Six M4 brass studs, with 7 mm hexagon heads 2.8 mm thick, have to stand insulated in a motor's terminal box, carry 14 A steadily and up to 80 A while starting, at up to 450 V, and not turn while nuts are tightened on them. Two flat links, 9 mm wide with holes 14 mm apart, join four of the studs in pairs, and turning both links through a right angle must join the same four the other way. The space on the box's floor, behind the opening for the leads, is 40 mm long and 60 mm wide, and two box screws and the earth screw reach into three of its corners; from its middle, two bosses for 3.5 mm screws lie 4 mm toward the front and 20 mm either side. The yearly need is 20,000.

A loose or overloaded terminal gets hot, and a thermoplastic would creep under the nuts. Phenolic stays hard, so I have the board compression-moulded from it, with 1.5 degrees of draft outside, 1 degree in the pockets and holes, and no undercut.

The studs stand in two rows of three, 14 mm apart both ways. Four of them form a square, so the same links fit along it or across it. Parallel links keep 5 mm between them.

The body is 40 x 28 mm and 9 mm high. From below, each stud drops into a hexagon pocket 4.5 mm deep, which holds its head against turning. The 2.8 mm head ends 1.7 mm inside the underside, so no live metal touches the floor.

Two ears, 10 mm wide and lower than the body at 6.5 mm, reach out to the screw bosses. They keep the screw heads well away from the studs.

The model, in FreeCAD:

```python
"""Terminal board."""

import math
import FreeCAD as App
import Part
from FreeCAD import Vector

DRAFT = 1.5
BOX_DRAFT = 1
BOARD_H = 9
BOARD_EAR = 6.5
STUD_PITCH = 14
BOARD_L, BOARD_W, BOARD_SCREWS = 40, 28, [(-4, 20), (-4, -20)]
STUDS = {name: (STUD_PITCH * (k % 3 - 1), STUD_PITCH * (0.5 - k // 3)) for k, name in enumerate(("V2", "U2", "Z2", "Z1", "V1", "U1"))}


def polar(r, angle):
    return r * math.cos(math.radians(angle)), r * math.sin(math.radians(angle))


def lean(depth, angle=DRAFT):
    return depth * math.tan(math.radians(angle))


def rounded_rectangle(length, width, r, z):
    """A rectangle with round corners, centred on the Z axis."""
    x, y = length / 2, width / 2
    up = Vector(0, 0, 1)
    return Part.Wire([
        Part.makeLine(Vector(x, r - y, z), Vector(x, y - r, z)),
        Part.makeCircle(r, Vector(x - r, y - r, z), up, 0, 90),
        Part.makeLine(Vector(x - r, y, z), Vector(r - x, y, z)),
        Part.makeCircle(r, Vector(r - x, y - r, z), up, 90, 180),
        Part.makeLine(Vector(-x, y - r, z), Vector(-x, r - y, z)),
        Part.makeCircle(r, Vector(r - x, r - y, z), up, 180, 270),
        Part.makeLine(Vector(r - x, -y, z), Vector(x - r, -y, z)),
        Part.makeCircle(r, Vector(x - r, r - y, z), up, 270, 360),
    ])


def slot(x, y, r, z):
    """A slot along Y with its end centres at (x, -y) and (x, y)."""
    up = Vector(0, 0, 1)
    return Part.Wire([
        Part.makeLine(Vector(x + r, -y, z), Vector(x + r, y, z)),
        Part.makeCircle(r, Vector(x, y, z), up, 0, 180),
        Part.makeLine(Vector(x - r, y, z), Vector(x - r, -y, z)),
        Part.makeCircle(r, Vector(x, -y, z), up, 180, 360),
    ])


def hexagon(r, x, y, z):
    points = [Vector(x, y, z) + Vector(*polar(r, 60 * k), 0) for k in range(6)]
    return Part.makePolygon(points + points[:1])


def peg(d, z0, z1, x=0, y=0, taper=BOX_DRAFT):
    """A round boss or core pin that narrows from z0 to z1."""
    height = abs(z1 - z0)
    return Part.makeCone(d / 2, d / 2 - lean(height, taper), height, Vector(x, y, z0), Vector(0, 0, z1 - z0))


def stud_pockets():
    """Hexagon pockets that keep the studs' heads from turning."""
    depth = BOARD_H / 2
    top_r = 4.2 - lean(depth, BOX_DRAFT) / math.cos(math.radians(30))
    return [Part.makeLoft([hexagon(4.2, x, y, 0), hexagon(top_r, x, y, depth)], True, True) for x, y in STUDS.values()]


inset = lean(BOARD_H)
board = Part.makeLoft([
    rounded_rectangle(BOARD_L, BOARD_W, 3, 0),
    rounded_rectangle(BOARD_L - 2 * inset, BOARD_W - 2 * inset, 3 - inset, BOARD_H),
], True, True)

ear_x, ear_y = BOARD_SCREWS[0]
ears = Part.makeLoft([
    slot(ear_x, ear_y, 5, 0),
    slot(ear_x, ear_y, 5 - lean(BOARD_EAR), BOARD_EAR),
], True, True)

body = board.fuse(ears).removeSplitter()
holes = [peg(4.3, BOARD_H, 0, x, y) for x, y in [*STUDS.values(), *BOARD_SCREWS]]
for tool in stud_pockets() + holes:
    body = body.cut(tool)

result = body.removeSplitter()
Part.show(result)
```
